Please design the upper deck of a small camera drone. It closes the body, carries the battery and has the video transmitter hanging beneath it. Datum: on the underside's centre line, 43 mm aft of the front shoulders, y aft.

- Four side cages support it at x 10 to 13.5 on both sides, from y -43 to -30.2 and from 33.4 to 44.5. Their shoulders stand at y -43 and 44.5. M2 threads lie at x ±11.75, y -39.5, -34.3, 36.7 and 41.8.
- The transmitter, 37.8 wide and 41.6 long, is centred on the datum, against the underside. Two ties, 2 x 0.8 mm, hold it, running lengthwise at x ±6.3. They must not touch the battery.
- A 15 x 1 mm battery strap crosses at y 0, between deck and transmitter.
- Two 2.3 mm battery wires rise side by side behind it, their front edge at y 42.1.

The 105 g battery presses with 10 N in a hard landing. Every gram counts. We need 2,000 a year.

The deck is a beam between the cages with a battery on top and a transmitter below, and it has to be light. I rout it from 3 mm 7075-T6 and pocket the underside to a 0.8 mm skin, leaving ribs and full thickness at the screws.

Two grooves on top, 2.6 wide and 0.9 deep, sink the 0.8 mm ties below the battery. The ties go down through four large windows, which also save mass. A recess 16 wide and 1.2 deep across the underside passes the strap above the transmitter. Where it crosses the grooves 0.9 mm remains. The grooves are the reason for a second set-up.

With 10 N at the middle of the 63.6 mm span the moment is about 160 N·mm. The weakest section, through the strap recess and vents, has a modulus of about 6.8 mm³, so it sees about 23 MPa.

The rear edge curves in by 2.8 mm to clear the battery wires. The ends go between the cages' shoulders, 87.5 mm apart. A deck of the same length would have no play, and a slightly long one wouldn't go in. So each end stands back by 0.1 mm, which makes the deck 87.3 mm long overall, and the screw holes stay in line with the cages' threads.

The part in CadQuery (millimetres):

```python
"""Top plate."""

import cadquery as cq

M2_CLEAR = 2.2
PLATE_T = 3
CAGE_X, CAGE_T = 10, 3.5
BODY_X = CAGE_X + CAGE_T
SCREW_X = CAGE_X + CAGE_T / 2
NOSE_SCREWS_Y, TAIL_SCREWS_Y = (-39.5, -34.3), (36.7, 41.8)
TOP_FRONT, TOP_REAR, TOP_FRONT_BAY, TOP_REAR_BAY = -42.9, 44.4, 6.1, 2.8  # each end stays 0.1 clear of the cages' shoulders
WAIST_X, WAIST_FRONT, WAIST_REAR, WAIST_RAMP = 12.4, -27.8, 25.2, 1.8
SPINE_X, WINDOW_NEAR, WINDOW_FAR, WINDOW_WIDE, WINDOW_NARROW, WINDOW_R = 2, 15.5, 26.8, 9.8, 5, 1.4
VENT_X, VENT_Y, VENT_W, VENT_L, VENT_R = 4.1, 5, 3.4, 6, 1
REAR_SLOT_Y, REAR_SLOT_L, REAR_SLOT_W = 36.5, 8.6, 3.2
TIE_X = 6.3
GROOVE_W = 2.6
GROOVE_DEPTH = 0.9
STRAP_W, STRAP_DEPTH = 16, 1.2  # passes a 15 x 1 battery strap
SKIN, RIB, POCKET_R = 0.8, 0.9, 1.3
TOP_POCKETS = [(0, -31.8, 18.8, 8.2), (0, 30.9, 22.4, 6.2), (0, -11.8, 8.2, 5.6), (0, 11.8, 8.2, 5.6), (-10, 0, 3, 29.2), (10, 0, 3, 29.2)]  # x, y, width, length
SIDES = (1, -1)
TOP_HOLES = [(sx * SCREW_X, y) for sx in SIDES for y in NOSE_SCREWS_Y + TAIL_SCREWS_Y]


def top_blank():
    right = [(BODY_X, TOP_FRONT), (BODY_X, WAIST_FRONT - WAIST_RAMP), (WAIST_X, WAIST_FRONT),
             (WAIST_X, WAIST_REAR), (BODY_X, WAIST_REAR + WAIST_RAMP), (BODY_X, TOP_REAR)]
    left = [(-x, y) for x, y in reversed(right)]
    blank = (
        cq.Workplane("XY")
        .polyline(right + left)
        .close()
        .extrude(PLATE_T)
        .edges("|Z")
        .filter(lambda e: TOP_FRONT + 1 < e.Center().y < TOP_REAR - 1)
        .fillet(2)
    )
    for end, middle in ((TOP_FRONT, TOP_FRONT + TOP_FRONT_BAY), (TOP_REAR, TOP_REAR - TOP_REAR_BAY)):
        bay = (
            cq.Workplane("XY")
            .moveTo(CAGE_X, end)
            .threePointArc((0, middle), (-CAGE_X, end))
            .close()
            .extrude(PLATE_T)
        )
        blank = blank.cut(bay)
    return blank


def panel(x, y, width, length, radius, height):
    return cq.Workplane("XY").center(x, y).rect(width, length).extrude(height).edges("|Z").fillet(radius)


def rounded_polygon(points, radius, height):
    return cq.Workplane("XY").polyline(points).close().extrude(height).edges("|Z").fillet(radius)


def four_ways(body):
    return body.mirror("YZ", union=True).mirror("XZ", union=True)


def top_windows():
    window = rounded_polygon(
        [(SPINE_X, WINDOW_NEAR), (WINDOW_WIDE, WINDOW_NEAR), (WINDOW_NARROW, WINDOW_FAR), (SPINE_X, WINDOW_FAR)],
        WINDOW_R, PLATE_T,
    )
    vent = panel(VENT_X, VENT_Y, VENT_W, VENT_L, VENT_R, PLATE_T)
    rear_slot = panel(0, REAR_SLOT_Y, REAR_SLOT_L, REAR_SLOT_W, WINDOW_R, PLATE_T)
    return four_ways(window).union(four_ways(vent)).union(rear_slot)


def top_pockets():
    depth = PLATE_T - SKIN
    rim = WAIST_X - RIB
    slope = (WINDOW_WIDE - WINDOW_NARROW) / (WINDOW_FAR - WINDOW_NEAR)
    beside_window = rounded_polygon(
        [(rim, WINDOW_FAR - (rim - WINDOW_NARROW - RIB) / slope), (rim, WINDOW_FAR), (WINDOW_NARROW + RIB, WINDOW_FAR)],
        POCKET_R, depth,
    )
    pockets = four_ways(beside_window)
    for x, y, width, length in TOP_POCKETS:
        pockets = pockets.union(panel(x, y, width, length, POCKET_R, depth))
    return pockets


# the ties lie flush under the battery
tie_grooves = (
    cq.Workplane("XY", origin=(0, 0, PLATE_T - GROOVE_DEPTH))
    .pushPoints([(sx * TIE_X, 0) for sx in SIDES])
    .rect(GROOVE_W, 2 * (WINDOW_NEAR + WINDOW_R))
    .extrude(GROOVE_DEPTH)
)
# the battery strap passes above the video unit
strap = cq.Workplane("XY").rect(2 * BODY_X, STRAP_W).extrude(STRAP_DEPTH)
screw_holes = cq.Workplane("XY").pushPoints(TOP_HOLES).circle(M2_CLEAR / 2).extrude(PLATE_T)

result = (
    top_blank()
    .cut(top_windows())
    .cut(tie_grooves)
    .cut(strap)
    .cut(top_pockets())
    .cut(screw_holes)
)
```
